This is the first reduction behind a small toy motor, in a closed, greased gearbox. It turns freely on a fixed 2 mm steel pin, at about 2,300 rpm.

Heights are from the lower bearing boss. The motor's pinion has 9 teeth, module 0.5, 20°, shifted outward by 0.3 module, lies 9.05 away and covers -0.75 to 3.25. The driven wheel has 36 teeth, shifted inward by 0.3 module, lies 11.55 away and covers 2.75 to 4.75; under it is a pinion with a tip radius of 3.1. The upper boss is at 5.3. The motor gives 0.7 mN·m running and about 2.8 stalled. Make it for 150,000 toys a year, one in each.

The centre distances fix the teeth: 27 to mesh with the motor, 10 to drive the next wheel, each with 0.05 of play. The wheel must be low and the pinion high.

Stalled, the motor's 2.8 mN·m becomes 8.4 here, or 3.4 N on the small pinion. With 2 mm of shared face and a form factor of 0.25 that is about 13 MPa, so moulded acetal is ample, and it runs on the pin without a bush.

The wheel is 2 thick and the pinion 3, which leaves 0.3 of end play between the bosses. The pinion's teeth are shifted outward by 0.3 module, and the wheel's inward. This keeps the small teeth thick at the root and leaves about 1 mm of wall over the bore. The bore is 2.12, with lead-ins. A 0.7 recess thins the wheel's web between rim and hub.

The model, in CadQuery:

```python
"""First gear. It is drawn upside down, with the pinion's end on z = 0 and the wheel on top; in the gearbox it is turned over, so that the wheel lies low."""

import math
import cadquery as cq

PIN_D = 2
FREE = 0.12
RUN_D = PIN_D + FREE
MODULE = 0.5
SHIFT = 0.3
BACKLASH = 0.08
PINION_TIP, WHEEL_TIP = 0.9, 1.2  # long tips keep the teeth in mesh over the bearings' play
FIRST = (27, 10)
WHEEL_T = 2
PINION_T = 3


def gear_outline(teeth):
    """Involute teeth of 20 degrees, one of them on +x. Pinions are shifted out and wheels in."""
    shift = SHIFT if teeth < 17 else -SHIFT
    pitch = MODULE * teeth / 2
    base = pitch * math.cos(math.radians(20))
    root = pitch + MODULE * (shift - 1.25)
    tip = pitch + MODULE * (shift + (PINION_TIP if shift > 0 else WHEEL_TIP))
    thick = MODULE * (math.pi / 2 + 2 * shift * math.tan(math.radians(20))) - BACKLASH / 2

    def involute(r):
        angle = math.acos(min(base / r, 1))
        return math.tan(angle) - angle

    def flank(r, tooth, way):
        angle = 2 * math.pi * tooth / teeth + way * (thick / 2 / pitch + involute(pitch) - involute(r))
        return r * math.cos(angle), r * math.sin(angle)

    start = max(base, root)
    middle = (start + tip) / 2
    profile = cq.Workplane("XY").moveTo(*flank(start, 0, -1))
    for k in range(teeth):
        profile = (
            profile.threePointArc(flank(middle, k, -1), flank(tip, k, -1))
            .lineTo(*flank(tip, k, 1))
            .threePointArc(flank(middle, k, 1), flank(start, k, 1))
        )
        if base > root:
            profile = profile.lineTo(*flank(root, k, 1)).lineTo(*flank(root, k + 1, -1))
        if k < teeth - 1:
            profile = profile.lineTo(*flank(start, k + 1, -1))
    return profile.close()


def bore(length, d):
    """A hub's bore, with a lead-in at both ends."""
    r = d / 2
    return (
        cq.Workplane("XZ")
        .polyline([(0, 0), (r + 0.15, 0), (r, 0.3), (r, length - 0.3), (r + 0.15, length), (0, length)])
        .close()
        .revolve(360, (0, 0, 0), (0, 1, 0))
    )


def compound_gear(wheel, pinion, d):
    gear = gear_outline(pinion).extrude(PINION_T)
    gear = gear.union(gear_outline(wheel).extrude(WHEEL_T).translate((0, 0, PINION_T)))
    web = (  # the web is thinner than rim and hub
        cq.Workplane("XY", origin=(0, 0, PINION_T + WHEEL_T))
        .circle(MODULE * wheel / 2 - 2.1)
        .circle(2.4)
        .extrude(-0.7)
    )
    return gear.cut(web).cut(bore(PINION_T + WHEEL_T, d))


result = compound_gear(*FIRST, RUN_D)
```
